- Tub of a drone's slide-out battery; 100,000 a year.
- Datum: front centre, at the joint with the lid; y aft, z up, mm.
- Lid: 69 long, welded on; its skirt, 28.4 wide as moulded, reaches 1.2 into the tub, which is 30 wide outside and 28 inside at the rim; the overlap of 0.2 a side melts in the weld. Its plate starts at z 1.8.
- Pouch cell, 25 ± 0.5 wide, 49 long, 9 thick, from y 14.5, taped in place; it swells by up to 0.7.
- Board, 27.4 × 11.6, centred at y 7.1, underside at z −5.1. A socket, 8 wide, faces forward from z −4.1 up; a USB-C socket faces right at y 7.1. A lamp under the board at x −11.6, y 7.1 must be seen from below.
- Plugging in pushes the board aft, and it must not reach the cell.
- Nothing below z −10, for ground clearance.
- V-0 material. Fingers pull the pack out rearward. No slides in the mould.

A damaged pouch can burn, so the inside is shaped round the cell first. The floor lies 7.9 mm below the joint, which leaves 0.7 mm between the 9 mm cell and the lid, but a 0.1 mm tape under the cell cuts that to 0.6 mm, too little for the swelling. Floor and underside must therefore go 0.1 mm lower (PACK_BOTTOM = 4.9), which restores the 0.7 mm and puts the grip ribs at z −9.4, still above the limit of −10. Two pairs of ribs stand 26 mm apart and centre even the widest pouch, with sloping tops to lead it in.

The board rests on four pins. Behind it two stops, 0.1 mm away, take the push of plugging in, and 0.5 mm still separates them from the cell.

Both socket openings are notches open at the rim, with flanks leaning 3.5°, so the core forms them and no slide is needed. A 1.5 mm hole shows the lamp.

The part is moulded in V-0 ABS, which also welds to a lid of the same material. Walls are 1 mm, with the floor's inner edges rounded by 0.5 mm. Five ribs, 0.4 mm high, give the fingers a grip underneath, and the lower rear edge is well rounded.

The part in FreeCAD (millimetres):

```python
"""Pack cover: the battery's tub. The brief's datum lies at (0, -20, 13.9) here; the axes point the same way."""

import math
import FreeCAD as App
import Part
from FreeCAD import Vector

WALL = 1.0
DRAFT, SHUT_OFF = 1.0, 3.5  # on walls, and where a mould's halves slide shut on each other
INNER_R = WALL / 2  # in the corners between walls
PACK_FRONT, PACK_L, PACK_W, PACK_BOTTOM, PACK_SEAM, PACK_TOP, PACK_R = -20, 69, 30, 5, 13.9, 16.7, 7
PACK_END, PACK_CORNER = PACK_FRONT + PACK_L, (2.4, 6)
CELL = (25, 49, 9)
CELL_ROOM, CELL_RIBS = 26, (5, 32)  # between the ribs that centre a pouch of 25 +- 0.5
PACK_BOARD, PACK_BOARD_Y, PACK_BOARD_Z = (27.4, 11.6), -12.9, 8.8
PLUG_W = 8
PLUG_Z = 9.8
PACK_GRIP = (26, 29, 32, 35, 38)
CHARGE_LAMP = (-11.6, 0)
PACK_POSTS = (9.8, 3.4)


def lean(height, angle=DRAFT):
    return abs(height) * math.tan(math.radians(angle))


def pin(at, root, tip, d, draft=0.0):
    """An upright boss or hole, d across at its tip and wider by the draft at its root."""
    base, axis = Vector(*at, tip), Vector(0, 0, root - tip)
    if draft:
        return Part.makeCone(d / 2, d / 2 + lean(root - tip, draft), abs(root - tip), base, axis)
    return Part.makeCylinder(d / 2, abs(root - tip), base, axis)


def rib(x0, x1, y0, y1, root, tip, draft=0.6):
    """A block of these sizes at its tip, wider by the draft at its root."""
    x0, x1 = sorted((x0, x1))
    y0, y1 = sorted((y0, y1))
    sections = []
    for z, grow in ((tip, 0), (root, lean(root - tip, draft))):
        a, b, c, d = x0 - grow, x1 + grow, y0 - grow, y1 + grow
        sections.append(Part.makePolygon([Vector(a, c, z), Vector(b, c, z), Vector(b, d, z), Vector(a, d, z), Vector(a, c, z)]))
    return Part.makeLoft(sections, True, True)


def prism(y, corners, length):
    """A polygon of (x, z) corners drawn at this y, extruded by half the length to each side."""
    points = [Vector(x, y - length / 2, z) for x, z in corners]
    return Part.Face(Part.makePolygon(points + points[:1])).extrude(Vector(0, length, 0))


def pack_plan(inset, z):
    x, front, end = PACK_W / 2 - inset, PACK_FRONT + inset, PACK_END - inset
    r_front, r_end = PACK_CORNER[0] - inset, PACK_CORNER[1] - inset
    corners = [
        (x - r_end, end - r_end, r_end, 0),
        (-x + r_end, end - r_end, r_end, 90),
        (-x + r_front, front + r_front, r_front, 180),
        (x - r_front, front + r_front, r_front, 270),
    ]
    arcs = [Part.makeCircle(r, Vector(cx, cy, z), Vector(0, 0, 1), a, a + 90) for cx, cy, r, a in corners]
    edges = []
    for arc, following in zip(arcs, arcs[1:] + arcs[:1]):
        edges += [arc, Part.makeLine(arc.Vertexes[-1].Point, following.Vertexes[0].Point)]
    return Part.Wire(edges)


def pack_tub(wall):
    bottom = PACK_BOTTOM + wall
    plan = Part.makeLoft([pack_plan(wall, PACK_SEAM), pack_plan(wall + lean(PACK_SEAM - bottom), bottom)], True, True)

    x, front, end, low, r = -PACK_W, PACK_FRONT - 1, PACK_END - wall + 0.2, bottom - 0.4, PACK_R - wall
    k = r * (1 - math.sqrt(0.5))
    a, b = Vector(x, front, low), Vector(x, end - r, low)
    c, d, e = Vector(x, end, low + r), Vector(x, end, PACK_TOP), Vector(x, front, PACK_TOP)
    side = Part.Wire([
        Part.makeLine(a, b),
        Part.Arc(b, Vector(x, end - k, low + k), c).toShape(),
        Part.makeLine(c, d),
        Part.makeLine(d, e),
        Part.makeLine(e, a),
    ])
    return plan.common(Part.Face(side).extrude(Vector(2 * PACK_W, 0, 0))).Solids[0]


def pack_notches(root=PACK_SEAM + 0.01, tip=PLUG_Z - 0.2, draft=SHUT_OFF):
    """For the blade socket at the front, and a USB-C plug's nose (8.4 x 2.6) at the side."""
    return [rib(-PLUG_W / 2 - 0.2, PLUG_W / 2 + 0.2, PACK_FRONT - 0.5, PACK_FRONT + 2.4, root, tip, draft),
            rib(-PACK_W / 2 - 0.5, -PACK_W / 2 + 2.4, PACK_BOARD_Y - 4.7, PACK_BOARD_Y + 4.7, root, tip, draft)]


def make_pack_cover():
    room = pack_tub(WALL)
    floor = [e for e in room.Edges if e.BoundBox.ZMax < PACK_SEAM - 1]
    cover = pack_tub(0).cut(room.makeFillet(INNER_R, floor))
    for notch in pack_notches():
        cover = cover.cut(notch)

    # the board's seats
    added = [pin((i * PACK_POSTS[0], PACK_BOARD_Y + j * PACK_POSTS[1]), PACK_BOTTOM + 0.5, PACK_BOARD_Z, 1.6, DRAFT)
             for i in (1, -1) for j in (1, -1)]
    edge = PACK_BOARD_Y + PACK_BOARD[1] / 2 + 0.1  # two stops take the blades' push, so that the board can't reach the cell
    added += [rib(way * (CELL[0] / 2 - 0.3), way * (PACK_W / 2 - 0.5), edge, edge + WALL, PACK_BOTTOM + 0.5, PLUG_Z + 0.6) for way in (1, -1)]
    x, wall = CELL_ROOM / 2, PACK_W / 2 - 0.5
    side = [(x - 0.04, PACK_BOTTOM + 0.5), (wall, PACK_BOTTOM + 0.5), (wall, PACK_SEAM - 1.8), (wall - 0.5, PACK_SEAM - 1.8), (x, PACK_SEAM - 5)]
    added += [prism(y, [(way * u, z) for u, z in side], 2).common(rib(-PACK_W, PACK_W, y - 0.45, y + 0.45, PACK_BOTTOM, PACK_SEAM))
              for y in CELL_RIBS for way in (1, -1)]
    added += [rib(-7, 7, y - 0.4, y + 0.4, PACK_BOTTOM + 0.2, PACK_BOTTOM - 0.4, 20) for y in PACK_GRIP]
    cover = cover.multiFuse(added)

    cover = cover.cut(pin((CHARGE_LAMP[0], PACK_BOARD_Y + CHARGE_LAMP[1]), PACK_BOTTOM + 2, PACK_BOTTOM - 1, 1.5))
    return cover.removeSplitter()


result = make_pack_cover()
Part.show(result)
```
